A drone's outer wing has a rear spar with separate carbon caps at top and bottom. This part joins the caps and carries the shear between them. One shape must serve both wings. Dimensions are in mm: x outboard, y aft.

- It runs straight from (559, 345) to (1617.6, 520).
- The caps are 10 wide and 1 thick. Their outer faces lie 1.8 under the wing's outer surface, which is supplied. The wing is about 26 thick at the inner end of this line and 14 at the outer.
- Ribs 3 thick, running fore and aft, cross it at x 865, 1020, 1176, 1254 and 1420. They are slotted from below to half height.
- Shear at 4 g: 93 N at the first rib, falling outboard.
- -20 to +40 °C, some damp.
- 300 a year.

Shear in a long, flat, tapering strip suits 3 mm birch plywood, cut by laser and varnished. Where caps and ribs are bonded to it, the web is sanded free of char and kept bare of varnish. The laser follows the curved edges at no extra cost, and a flat piece can be turned round for the other wing.

The edges lie 2.85 mm under the wing's surface, which leaves 0.05 mm for adhesive under each cap along one side of the web. The caps lean with the surface and the web's edges are cut square, so towards the other side the gap widens, to about 0.5 mm under the upper cap at the root; thickened epoxy fills it. The web is then about 20 mm high at the root and 8.6 mm at the tip. That is too shallow to be worth lightening.

Five slots open upward, to meet ribs slotted from below. The ribs cross at 80.6 degrees, so each slot is 3.7 mm wide for a 3 mm rib. At the first slot about 6.4 mm of height remains. Even if this web took all the shear, the mean would be 93 / (3 × 6.4) = 4.8 MPa and the peak 1.5 times that, 7.3 MPa. Birch plywood bears about 9 MPa. The bonded rib fills the slot again.

The part in CadQuery (millimetres):

```python
"""Wing spar web, in its own frame: y runs along it from its inner end at (559, 345), z up from the wing's chord plane, and x = 0 is the middle of its thickness."""

import math
import cadquery as cq

JOINT, TIP = 550, 1650
ROWS = [
    (0, 0, 570, 80, 40, 15, 0.24, 0.15),  # x, leading edge, trailing edge (None: on TAIL_LINE), height over and under the chord, nose radius, slope of the upper and of the lower face at the tail
    (130, 8, 563, 77, 39, 14, 0.24, 0.15),
    (220, 22, 550, 72, 37, 13, 0.235, 0.145),
    (305, 42, 529, 64, 34, 12, 0.225, 0.135),
    (390, 67, 502, 54, 29, 10, 0.21, 0.12),
    (475, 92, 468, 42, 22, 8, 0.19, 0.105),
    (520, 106, 451, 35, 18, 7, 0.175, 0.095),
    (560, 118, 443, 31, 15, 6, 0.165, 0.088),
    (606, 132, None, 28, 13, 5, 0.15, 0.08),
    (780, 184, None, 24.5, 10.5, 4, 0.125, 0.065),
    (1000, 250, None, 20.5, 9, 3.5, 0.125, 0.065),
    (1252, 325, None, 17, 7.5, 3, 0.125, 0.065),
    (1338, 353, None, 15.5, 7, 3, 0.125, 0.065),
    (1424, 388, None, 14, 6.5, 3, 0.125, 0.065),
    (1511, 428, None, 12, 6, 2.8, 0.125, 0.065),
    (1597, 475, None, 9.5, 5.3, 2.6, 0.125, 0.065),
    (TIP, 509, None, 8, 4.8, 2.5, 0.125, 0.065),
]
TAIL_LINE = (606, 448), (TIP, 609)
TAIL_EDGE = 0.6  # half the thickness of the trailing edge
TAIL_FLAT, TAIL_TAPER = 74, 0.022  # the flat faces ahead of it: their width at the joint, and its loss a mm of span
CREST = 0.38  # where each section has its full height, as a share of its curved part
SKIN = 1.0
BOND = 0.1  # bond line under a skin
LINING = SKIN + BOND
SOFT_BOND = 0.8  # elastic bond line between a wing skin and what runs along the span; it takes up 0.6 mm of slip at -20 C
CAP_DEPTH = SKIN + SOFT_BOND
PLY = 3
RIB_SEAT = 4
WING_STRIP_LAP = 9
SPAR_LINE = ((559, 345), (1617.6, 520))
CAP_T = 1
WING_RIBS = (640, 725, 865, 1020, 1176, 1254, 1420)
SLEEVE_BOX_END = 765
SLEEVE_BOX_FRONT = 305
HINGE_LINE = (940, 442), (1573, 554)
ELEVON_END_GAP = 2
HINGE_GAP = 0.8


def along(line, x):
    """The y of a straight line in plan at x."""
    (x0, y0), (x1, y1) = line
    return y0 + (y1 - y0) * (x - x0) / (x1 - x0)


def between(rows, x):
    """A row's values at any x, on curves that pass through the rows and never overshoot them."""
    i = min(sum(r[0] <= abs(x) for r in rows), len(rows) - 1) - 1
    rate = lambda j, c: (rows[j + 1][c] - rows[j][c]) / (rows[j + 1][0] - rows[j][0])

    def slope(j, c):
        a, b = rate(j - 1, c) if j else 0, rate(min(j, len(rows) - 2), c)
        return 2 * a * b / (a + b) if a * b > 0 else 0

    h = rows[i + 1][0] - rows[i][0]
    t = (abs(x) - rows[i][0]) / h
    return [(1 + 2 * t) * (1 - t) ** 2 * rows[i][c] + t * (1 - t) ** 2 * h * slope(i, c) + t * t * (3 - 2 * t) * rows[i + 1][c] + t * t * (t - 1) * h * slope(i + 1, c) for c in range(1, len(rows[0]))]


def station(x):
    return between([(*r[:2], r[2] or along(TAIL_LINE, r[0]), *r[3:]) for r in ROWS], x)


def height(x, y, side):
    """The aerofoil: how far its upper (side 1) or lower (-1) face lies from the chord. A round nose runs into a flat tail."""
    lead, trail, top, bottom, nose, top_slope, bottom_slope = station(x)
    peak, slope = (top, top_slope) if side > 0 else (bottom, bottom_slope)
    flat = TAIL_FLAT - max(abs(x) - JOINT, 0) * TAIL_TAPER
    run = trail - flat - lead
    v, w = 1 - max(y - lead, 0) / run, 1 - CREST
    if v <= 0:
        return TAIL_EDGE + slope * (trail - y)
    a = TAIL_EDGE + slope * flat
    b = a / 2 + slope * run
    n = math.sqrt(2 * nose * run) - a - b
    c = (peak / math.sqrt(CREST) - a - b * w - n * w**7) / (w**2 - w**7)
    return math.sqrt(1 - v) * (a + b * v + c * v**2 + (n - c) * v**7)


def rise(x, y, side):
    return (height(x, y + 1e-4, side) - height(x, y - 1e-4, side)) / 2e-4


def level(x, y, depth, side):
    """The z of the surface that lies depth under the outer face."""
    return side * (height(x, y, side) - depth * math.hypot(1, rise(x, y, side)))


def arcs(outline, points):
    """Arcs through points, three at a time, drawn on from the first one."""
    for a, b, c in zip(points[::2], points[1::2], points[2::2]):
        chord = cq.Vector(*c) - cq.Vector(*a)
        bulge = (cq.Vector(*b) - cq.Vector(*a)).cross(chord.normalized()).Length
        outline = outline.threePointArc(b, c) if bulge > 0.02 else outline.lineTo(*c)
    return outline


def wall_place(wall):
    (x0, y0), (x1, y1) = wall
    return cq.Location((x0, y0, 0), (0, 0, 1), math.degrees(math.atan2(y1 - y0, x1 - x0)) - 90)


def wall_span(wall, s, thickness, depth):
    """Foot and head of an upright wall, s from its start."""
    faces = [(wall_place(wall) * cq.Location((k * thickness / 2, s, 0))).toTuple()[0] for k in (-1, 1)]
    return max(level(x, y, depth, -1) for x, y, _ in faces), min(level(x, y, depth, 1) for x, y, _ in faces)


def wall_outline(wall, thickness, depth):
    """The outline of an upright wall that fits between the skins."""
    length = math.dist(*wall)
    steps = 2 * min(max(round(length / 25), 2), 20)
    runs = [length * k / steps for k in range(steps + 1)]
    spans = [wall_span(wall, s, thickness, depth) for s in runs]
    foot, head = ([(s, span[k]) for s, span in zip(runs, spans)] for k in (0, 1))
    outline = arcs(cq.Workplane("YZ").moveTo(*foot[0]), foot)
    return arcs(outline.lineTo(*head[-1]), head[::-1]).close()


def rib(x, y0, y1):
    return (x, y0), (x, y1)


def meeting(wall, other):
    """Where two walls meet: how far from the first one's start, foot and head between the skins, and the angle between them."""
    (a, b), (c, d) = ([cq.Vector(*p) for p in line] for line in (wall, other))
    u, v = (b - a).normalized(), (d - c).normalized()
    s = (c - a).cross(v).z / u.cross(v).z
    x, y, _ = (a + u * s).toTuple()
    return s, level(x, y, LINING, -1), level(x, y, LINING, 1), math.acos(abs(u.dot(v)))


def halving(wall, other):
    """A slot for a cross-halving of two plywood walls, open upward."""
    s, foot, head, angle = meeting(wall, other)
    across = PLY / 2 / math.sin(angle) + PLY / 2 / math.tan(angle) + BOND
    bottom, top = (foot + head - BOND) / 2, 60
    return cq.Workplane("YZ").center(s, (bottom + top) / 2).rect(2 * across, top - bottom).extrude(PLY, both=True)


def behind_nose(x, lap, thickness=PLY):
    """Where a rib starts, behind the strip in the leading edge."""
    return math.ceil(station(x + thickness / 2)[0] + lap + BOND)


WEB_AHEAD = HINGE_GAP + PLY / 2 + 0.1
HINGE_WEB = tuple((x, along(HINGE_LINE, x) - WEB_AHEAD) for x in (SPAR_LINE[0][0], SPAR_LINE[1][0]))
NOSE_RIBS = [rib(x, behind_nose(x, WING_STRIP_LAP), SLEEVE_BOX_FRONT + RIB_SEAT - BOND if x < SLEEVE_BOX_END else along(HINGE_WEB, x - PLY / 2) + PLY / 2) for x in WING_RIBS]
BAY_ENDS = [rib(x, along(HINGE_WEB, x + PLY / 2) + start, station(x)[1] - 16)  # the inner one is halved through the hinge web
            for x, start in ((HINGE_LINE[0][0] - ELEVON_END_GAP - PLY / 2 - 0.2, -8), (HINGE_LINE[1][0] + ELEVON_END_GAP + PLY / 2 + 0.2, PLY / 2 + BOND / 2))]


def passes(line, wall):
    """Whether a rib is crossed by a strip that runs along a line in plan."""
    (x, y0), (_, y1) = wall
    return line[0][0] < x < line[1][0] and y0 < along(line, x) < y1


line = SPAR_LINE
depth = CAP_DEPTH + CAP_T + 0.05

result = wall_outline(line, PLY, depth).extrude(PLY / 2, both=True)
for wall in NOSE_RIBS + BAY_ENDS:
    if passes(line, wall):
        result = result.cut(halving(line, wall))
```
